- End piece of a walking rover's foot; a rubber sole is fixed to it and can be renewed.
- Datum: the lower end of the foot's hollow sleeve.
- Sleeve: female thread M22 x 1, usable for 7 mm; its end face is 24.5 mm across. The tip is glued into this thread.
- Sole: a pad 16 mm in diameter and 2 mm thick, with an M4 stud 6 mm long. Its seat must lie 12 mm below the datum, which sets the leg's length.
- Load: 75 N along the leg and 28 N sideways at the sole, once in every stride.
- Every gram here is swung at each step.
- Sand, gravel, splashes.
- The yearly number is 12.

Low mass at the end of the leg matters more than strength here, so the tip is turned from aluminium 6061-T6, hollow, and anodised against the wet.

A threaded plug, M22 x 1 and 7 mm long, uses all of the sleeve's thread and ends flush with its face. Below it the tip narrows to 18 mm. With a 0.6 mm chamfer, its end is 16.8 mm across and just backs the whole 16 mm sole.

The stud decides the floor: 6 mm of thickness gives the M4 thread its full length. Above the floor a 14 mm bore takes out the core and leaves a 2 mm wall. Sideways load bends that wall by at most 28 N x 14 mm = 390 N mm. Over 363 mm³ that is about 1 MPa, so the bore costs nothing in strength.

No shoulder stops the plug: the tip is screwed in until its seat lies 12 mm below the sleeve's face, and the glue in the thread holds it there. The sole unscrews from below when it is worn, and the tip stays in place.

The part in OpenSCAD (millimetres):

```openscad
// Foot tip. Its threaded plug ends flush with the sleeve on z = 0; z points down, toward the sole.

$fn = 96;

FINE = 1;
LEAD = 0.3;  // lead-in chamfer
FOOT_BORE = 14;
TIP_THREAD = 22;
TIP_THREAD_L = 7;
TIP_D = 18;
TIP_L = 12;
TIP_FLOOR = 6;
SOLE_STUD = [4, 6];

// A round piece about z, from the [diameter, z] corners of its half section.
module turned(points) {
    rotate_extrude()
        polygon([for (p = points) [p[0] / 2, p[1]]]);
}

thread_chamfer = 0.7 * FINE;
tip_chamfer = 2 * LEAD;

turned([
    [FOOT_BORE, -TIP_THREAD_L],
    [TIP_THREAD - 2 * thread_chamfer, -TIP_THREAD_L],
    [TIP_THREAD, -TIP_THREAD_L + thread_chamfer],
    [TIP_THREAD, 0],
    [TIP_D, 0],
    [TIP_D, TIP_L - tip_chamfer],
    [TIP_D - 2 * tip_chamfer, TIP_L],
    [SOLE_STUD[0], TIP_L],
    [SOLE_STUD[0], TIP_L - TIP_FLOOR],
    [FOOT_BORE, TIP_L - TIP_FLOOR]
]);
```
